Beside the battery of our carrier, leads up to 6 mm thick run past a moving stop collar. Please design the piece that keeps them apart and gives the leads something to be tied to.

Datum: robot's middle x 0, drive axle y 0, floor z 0. The battery's side is at x 80. The collar is 30 mm in diameter, centred on x 112, y 323, and travels between z 69 and 127. A guide block above it has its underside at z 130, from x 91 outward. The steel base plate's top is at z 24. A battery strap's foot begins at y 345, and a bulkhead ends at y 284.

The only load is the pull of the leads. The air is dry and dusty. Each robot needs one on either side, 120 a year.

Between the battery at x 80 and the collar's edge at x 97 there are 17 mm for leads and wall together, so the wall must be thin. A flat 2 mm sheet of DC01 at x 92 to 94 leaves 12 for the leads and 3 to the collar. It is laser-cut, tumbled so that its edges don't cut the insulation, then welded to the base plate and coated with it.

It runs from y 296 to 342, past both sides of the collar, which spans 308 to 338. The top at z 126 stops 4 below the guide block.

Three 6 mm holes for cable ties stand in a column at y 303, near the front edge. A tie loops round that edge and so stays ahead of the collar instead of standing out into its path.

The model, in CadQuery:

```python
"""Harness fence. Walls the leads beside the battery off from a guide post's collar; they are tied to it.
Drawn lying flat: x here is the robot's y, y is the height above the floor, and z is the sheet's thickness."""

import cadquery as cq

SKIN = 2
BASE_Z, BASE_T = 20, 4
BASE_TOP = BASE_Z + BASE_T
GUIDE_Z = 130
FENCE_Y = (296, 342)
FENCE_TOP = GUIDE_Z - 4
FENCE_TIES = [(303, z) for z in (58, 84, 112)]

near, far = FENCE_Y
result = (
    cq.Workplane("XY")
    .moveTo(near, BASE_TOP)
    .rect(far - near, FENCE_TOP - BASE_TOP, centered=False)
    .extrude(SKIN)
    .edges("|Z and >Y")
    .fillet(6)
    .cut(cq.Workplane("XY").pushPoints(FENCE_TIES).circle(6 / 2).extrude(SKIN))
)
```
